Three of these idler gears link a small sun to a ring gear in the first stage of a wheel hub. The design has to suit:
- a sun of 18 teeth and a ring of 84, module 1, 20° pressure angle;
- a pin on a 25.5 mm radius, with a drawn needle cup 12 mm outside and 8 mm long that goes into the gear;
- thrust washers 14 mm across on both sides, 8.7 mm apart;
- 1,400 rpm on the pin, either way;
- 59 N at each mesh, 178 N at peak, on opposite flanks of the teeth;
- at most about 0.1 mm backlash per mesh, half from each gear;
- grease for life;
- 1,200 pieces a year.

The sun and ring settle the count at (84 − 18) / 2 = 33 teeth, with tips at 35 mm. Width is the main free size. At 8.5 mm the gear nearly fills the space between its washers and keeps 0.1 mm of play on each side.

Each tooth bends both ways in every turn, which calls for a tough core under a hard flank: 16MnCr5, hobbed and then case-hardened. Peak root stress is only about 178 / (7.9 × 0.37) = 61 MPa, with the edge breaks taken off the width. The flanks therefore stay as hobbed, thinned by 0.05 mm for backlash, and need no grinding.

Bore and faces are ground after hardening, because hardening moves them. The bore is 11.98 mm, 0.02 mm under the needle cup, which takes its final roundness from it. A 0.3 mm break runs round each end.

The model, in FreeCAD:

```python
"""Input planet."""

import math
import FreeCAD as App
import Part
from FreeCAD import Vector

CUP_GRIP = 0.02
INPUT_NEEDLES = (8, 12, 8)
MODULE = 1
PRESSURE = 20
BACKLASH = 0.05
RING_TEETH = 84
INPUT_SUN_TEETH = 18
INPUT_PLANET_TEETH = (RING_TEETH - INPUT_SUN_TEETH) // 2
INPUT_PLANET_W = 8.5
TOOTH_BREAK = 0.3


def around(radius, angles):
    return [Vector(radius * math.cos(math.radians(a)), radius * math.sin(math.radians(a)), 0) for a in angles]


def involute_teeth(teeth, module, pressure, root_d, tip_d, thicker, turn=0):
    """For each tooth, the points of its rising and its falling flank. The first tooth points along turn; thicker is measured on the pitch circle."""
    pitch_r = module * teeth / 2
    base_r = pitch_r * math.cos(math.radians(pressure))
    roll = lambda r: math.tan(a := math.acos(min(base_r / r, 1))) - a
    half = lambda r: math.degrees((math.pi * module / 2 + thicker) / (2 * pitch_r) + roll(pitch_r) - roll(r))
    radii = [(root_d + (tip_d - root_d) * k / 4) / 2 for k in range(5)]
    flank = lambda middle, side: [around(r, [middle + side * half(r)])[0] for r in radii]
    return [(flank(turn + 360 * k / teeth, -1), flank(turn + 360 * k / teeth, 1)[::-1]) for k in range(teeth)]


def spline(points):
    curve = Part.BSplineCurve()
    curve.interpolate(points)
    return curve.toShape()


def centred_arc(start, end):
    """The short arc about the origin from start to end."""
    chord_middle = (start + end) * 0.5
    return Part.Arc(start, chord_middle * (start.Length / chord_middle.Length), end).toShape()


def toothed(flanks):
    edges = []
    for (rising, falling), (following, _) in zip(flanks, flanks[1:] + flanks[:1]):
        edges += [
            spline(rising),
            centred_arc(rising[-1], falling[0]),
            spline(falling),
            centred_arc(falling[-1], following[0]),
        ]
    return Part.Face(Part.Wire(edges))


def tip_d(teeth):
    return MODULE * (teeth + 2)


def spur(teeth):
    """The outline that the hob leaves; the blank gives the tips."""
    return toothed(involute_teeth(teeth, MODULE, PRESSURE, MODULE * (teeth - 2.5), tip_d(teeth) + 0.2, -BACKLASH))


INPUT_PLANET_BORE = INPUT_NEEDLES[1] - CUP_GRIP


def planet_blank(teeth, bore, width):
    blank = Part.makeCylinder(tip_d(teeth) / 2, width).cut(Part.makeCylinder(bore / 2, width))
    rims = [e for e in blank.Edges if isinstance(e.Curve, Part.Circle)]
    return blank.makeChamfer(TOOTH_BREAK, rims)


# Half a turn puts the seam of the blank in a tooth gap
blank = planet_blank(INPUT_PLANET_TEETH, INPUT_PLANET_BORE, INPUT_PLANET_W)
blank = blank.rotated(Vector(0, 0, 0), Vector(0, 0, 1), 180)
planet = blank.common(spur(INPUT_PLANET_TEETH).extrude(Vector(0, 0, INPUT_PLANET_W)))

result = planet
Part.show(result)
```
